Operators fill two resin tanks from cans, through a ball valve on each lid, and need something wide to pour into. That makes 300 a year. It sits permanently on a stainless neck, 31.75 mm outside with a 19 mm bore, and must not leak there. Warm resin, sometimes with filler, should run out without leaving a pool, and the inside must wipe clean. A motor casing stands 74 mm from the neck's axis.

A smooth cone without a seam is easiest to wipe, and spinning makes one from a round blank with only a former. For 300 a year that is cheaper than a press tool. The sheet is 1.21 mm stainless 304, which takes resin and solvent uncoated and can be welded to the neck.

The mouth is 128 mm across, which leaves 10 mm to the motor. Over 62 mm of height the cone holds about a third of a litre, so the operator pours steadily and doesn't tip in a whole can. Its wall leans 37° from vertical. A bare cut edge with square corners could cut the hand that wipes the cone, so both edges of the rim are rounded to 0.5 mm, which is done on the lathe after trimming.

At the foot is a small flat floor with a 19 mm hole that matches the neck's bore; a film of resin stays on it and has to be wiped off. The flat underside is about as wide as the neck, which gives the weld a level seat. A 3 mm inside radius joins floor and cone, so a cloth reaches the corner.

The model, in build123d:

```python
"""Funnel."""

import math
from build123d import *

Z = Vector(0, 0, 1)
ORIGIN = Vector(0, 0, 0)
SKIN = 1.21
FUNNEL_D = 128
FUNNEL_H = 62
FUNNEL_FOOT = 34
FUNNEL_BORE = 19
FUNNEL_HEEL = 3
FUNNEL_EDGE = 0.5  # rounds both edges of the rim, for the hand that wipes the cone


def facing(at, way, x_dir=None):
    """The place at a point whose z axis looks along way."""
    return Plane(at, x_dir=x_dir, z_dir=way).location


def turned(profile, points=(ORIGIN,), way=Z, mode=Mode.ADD):
    """A profile of (diameter, height) revolved about way at each point."""
    with BuildSketch(Plane.XZ) as section:
        with BuildLine():
            Polyline([(d / 2, z) for d, z in profile], close=True)
        make_face()
    body = revolve(section.sketch, Axis.Z, mode=Mode.PRIVATE)
    with Locations([facing(p, way) for p in points]):
        add(body, mode=mode)


FUNNEL_INSIDE = [(FUNNEL_BORE, SKIN), (FUNNEL_FOOT, SKIN), (FUNNEL_D - 2, FUNNEL_H)]

lean = math.atan2((FUNNEL_INSIDE[2][0] - FUNNEL_FOOT) / 2, FUNNEL_H - SKIN)
rim = (FUNNEL_INSIDE[2][0] + 2 * SKIN * math.cos(lean), FUNNEL_H - SKIN * math.sin(lean))
heel = FUNNEL_FOOT + 2 * SKIN * math.tan(math.pi / 4 - lean / 2)
with BuildPart() as p:
    turned([*FUNNEL_INSIDE, rim, (heel, 0), (FUNNEL_BORE, 0)])
    for d, z, r in ((FUNNEL_FOOT, SKIN, FUNNEL_HEEL), (heel, 0, FUNNEL_HEEL + SKIN),
                    (*FUNNEL_INSIDE[2], FUNNEL_EDGE), (*rim, FUNNEL_EDGE)):
        fillet(p.edges().sort_by_distance((0, d / 2, z))[0], r)

result = p.part
```
